This small block holds a drone's plastic cover down on its body plate. There is one at the front and one at the rear, so 400 a year.

Measure from the body's centre and from the plate's top face. The cover is ASA, 1.6 mm thick. Its flat inner wall starts 0.4 mm above the plate, 125.4 mm out, and leans inward by 5° going up. Below that it flares outward to the rim. Two M3 screws come up through the 2 mm plate, 118 mm out and 11 mm either side of the middle. They are undone at every service. A lead passes through the wall with its hole's edge 23.5 mm to one side of the middle, so keep clear of it.

The load is the cover's own weight, about 0.2 kg, with rotor wash and vibration.

The cover is too thin to hold a thread, so the block carries the screws and spreads their pull over the wall. I make it from ASA like the cover, so one solvent cement bonds both faces.

It is a strip sawn to length, with its outer face at 5° so that it lies flat on the wall. At 36 mm wide and 10 mm high, less the 0.4 mm where the wall flares away, it gives about 345 mm² of glue, and its end stays 5.5 mm from the lead's hole.

Two 4 mm holes go right through for M3 heat-set inserts, because threads cut in plastic would wear out with repeated service. The inner face is 112 mm from the centre, which leaves 4 mm of plastic beside each hole on that side and slightly more on the other.

The part in CadQuery (millimetres):

```python
"""Canopy block."""

import math
import cadquery as cq

ARM_Z = 485  # arm axes above the floor
PLATE_T = 2
ROOT_H = 42
LOWER_Z = ARM_Z - ROOT_H / 2 - PLATE_T
CANOPY_Z = 459
CANOPY_FLAT, CANOPY_DRAFT, CANOPY_WALL = 127.5, 5, 1.6
BLOCK_W, BLOCK_H, BLOCK_R, BLOCK_SCREW = 36, 10, 112, (11, 118)


def tan(degrees):
    return math.tan(math.radians(degrees))


def block_reach(z):
    """From the centre to the inside of the canopy, z above the lower plate."""
    return CANOPY_FLAT - (LOWER_Z + PLATE_T + z - CANOPY_Z) * tan(CANOPY_DRAFT) - CANOPY_WALL / math.cos(math.radians(CANOPY_DRAFT))


screws = (
    cq.Workplane("XY")
    .pushPoints([(BLOCK_SCREW[1], -BLOCK_SCREW[0]), (BLOCK_SCREW[1], BLOCK_SCREW[0])])
    .circle(4 / 2)
    .extrude(BLOCK_H)
)

block = (
    cq.Workplane("XZ")
    .polyline([(BLOCK_R, 0), (block_reach(0), 0), (block_reach(BLOCK_H), BLOCK_H), (BLOCK_R, BLOCK_H)])
    .close()
    .extrude(BLOCK_W / 2, both=True)
    .cut(screws)
)

result = block
```
